- Long neck of a take-out tool: it holds the gripping head out in front of a robot's wrist.
- Datum: the wrist's tilt axis; x along the neck. The mounting ring's face is at x = 106, the head's yoke begins at x = 728.
- A bracket for an air cylinder stands round the neck at x = 369–382. The cylinder swings to within 24 mm of the neck's axis near x = 650.
- Four air hoses (two of 6 mm, two of 4 mm) and four thin cables must run protected to the head. Some branch off to the cylinder near x = 450 and x = 620, and they need fixing there.
- Weight gives 33 N m of bending at the ring; the wrist drive can briefly put in 150 N m.
- Every gram counts against the wrist's limit.
- Wiped down often. 2,000 a year.

A round tube is light and stiff in every direction, and carries the hoses inside. The cylinder limits its radius to under 24 mm, so I take 40 mm tube with a 2 mm wall. It clears the cylinder by about 4 mm and weighs 1.2 kg over its 622 mm.

Its section modulus is 2,160 mm³, so 150 N m makes 69 MPa at the ring. Stainless 304 carries that easily, welds to ring, bracket and yoke, and needs no paint to chip off over a mould.

Hoses leave through two windows, each 18 × 60 mm with 8 mm corners, at x = 420–480 and 590–650. They leave about 1,350 mm³ of section modulus. With roughly half the moment there, the wrist drive makes about 55 MPa.

Opposite the windows, two pairs of 5 mm holes at x = 492 and 602 take cable ties.

The tube is sawn to length and milled in V-blocks.

CAD program (CadQuery, mm):

```python
"""Pole. The brief's x, along the neck, is z here, from the same datum; the windows face -y, toward the cylinder."""

import cadquery as cq

POLE_D, POLE_WALL, POLE_X = 40, 2, (106, 728)
POLE_WINDOWS, POLE_TIES = (420, 590), (492, 602)


def tube(d, wall, start, end):
    return (
        cq.Workplane("XY", origin=(0, 0, start))
        .circle(d / 2)
        .circle(d / 2 - wall)
        .extrude(end - start)
    )


# hose windows
pole_cuts = (
    cq.Workplane("XZ", origin=(0, -13, 0))
    .pushPoints([(0, start + 30) for start in POLE_WINDOWS])
    .rect(18, 60)
    .extrude(8)
    .edges("|Y")
    .fillet(8)
)
pole_tie_holes = (
    cq.Workplane("XZ", origin=(0, POLE_D / 2, 0))
    .pushPoints([(u, x) for x in POLE_TIES for u in (-6, 6)])
    .circle(5 / 2)
    .extrude(6)
)

pole = tube(POLE_D, POLE_WALL, *POLE_X).cut(pole_cuts).cut(pole_tie_holes)

result = pole
```
